Between the lower and upper body of a mobile robot there is an open band where the frame shows. Close it at the front and at the rear; both ends are alike. The closing piece also carries a light strip, 220 × 12 mm, glued on outside.

Heights are from the shelf below, widths from the middle, seen from outside. The opening is 116 mm high, up to the underside of a plate. Two upright posts of 40 mm slotted profile stand at ±135 mm, their outer faces flush with each other and their slots in the middle, for M8 slot nuts. The screws go in at a height of 65 mm. The light strip is centred at that height too, and its lead passes inward behind it. An aerial cable comes through 90 mm to the left at a height of 95 mm, in a grommet made for a 14 mm hole in 2 mm sheet.

Expect wiping and the odd knock. 200 a year.

The posts' faces are flush, so a flat sheet is enough: laser cut from 2 mm steel and powder coated. The grommet asks for that thickness as well.

It is 310 mm wide, out to the outer edges of both posts, and 114 mm high. That leaves 1 mm at the shelf and 1 mm at the plate above, so neither has to be cut to fit. The slot nuts slide up and down in the posts, and the 9 mm holes give the M8 screws half a millimetre sideways.

The light strip ends 25 mm short of the screws' centres, so their heads stay free with the strip already glued on. An 8 mm hole behind it takes its lead and is hidden by it. The aerial's 14 mm hole lies 30 mm higher, clear of the strip.

The part in FreeCAD (millimetres):

```python
"""Waist end, seen from outside: x to the right, y up, z outward.

The origin is the middle of the sheet's back, 58 mm above the shelf. The heights among the constants are from the floor, with the shelf at 335.
"""

import FreeCAD as App
import Part
from FreeCAD import Vector

CLEAR = {3: 3.4, 4: 4.5, 5: 5.5, 6: 6.6, 8: 9, 10: 11}
PROFILE = 40  # slot 8 profile
PANEL = 2
SHELL = 3
DECK = (281, 395, 185, 295, 383, 464)  # half width, half length, half width of the nose, half length of the side, bottom, top
SHELF_TOP = 335
TOP_PLATE = (250, 360, 10)
TOP_LEVEL = DECK[5] - SHELL
POST_AT = (135, 170)
AERIAL_LEAD = (-90, 430)  # its grommet in the waist's end
WAIST_SCREW = 400
AERIAL_LEAD_HOLE = 14


def plate(width, height, radius, thickness, holes):
    """A flat piece from z = 0, with through holes as (diameter, places)."""
    part = Part.makeBox(width, height, thickness, Vector(-width / 2, -height / 2, 0))
    corners = [e for e in part.Edges if e.BoundBox.ZLength > thickness / 2]
    part = part.makeFillet(radius, corners)
    drills = [
        Part.makeCylinder(d / 2, thickness + 2, Vector(x, y, -1))
        for d, places in holes
        for x, y in places
    ]
    return part.cut(drills)


HALF = PROFILE / 2
WAIST = (POST_AT[0] + HALF, POST_AT[1] + HALF)
WAIST_HEIGHT = TOP_LEVEL - TOP_PLATE[2] - SHELF_TOP - 2
WAIST_MIDDLE = SHELF_TOP + 1 + WAIST_HEIGHT / 2


def waist_panel(width, pitch, *more):
    level = WAIST_SCREW - WAIST_MIDDLE
    holes = [(CLEAR[8], [(side * pitch, level) for side in (-1, 1)]), (8, [(0, level)]), *more]
    return plate(width, WAIST_HEIGHT, 1, PANEL, holes)


result = waist_panel(2 * WAIST[0], POST_AT[0], (AERIAL_LEAD_HOLE, [(AERIAL_LEAD[0], AERIAL_LEAD[1] - WAIST_MIDDLE)]))
Part.show(result)
```
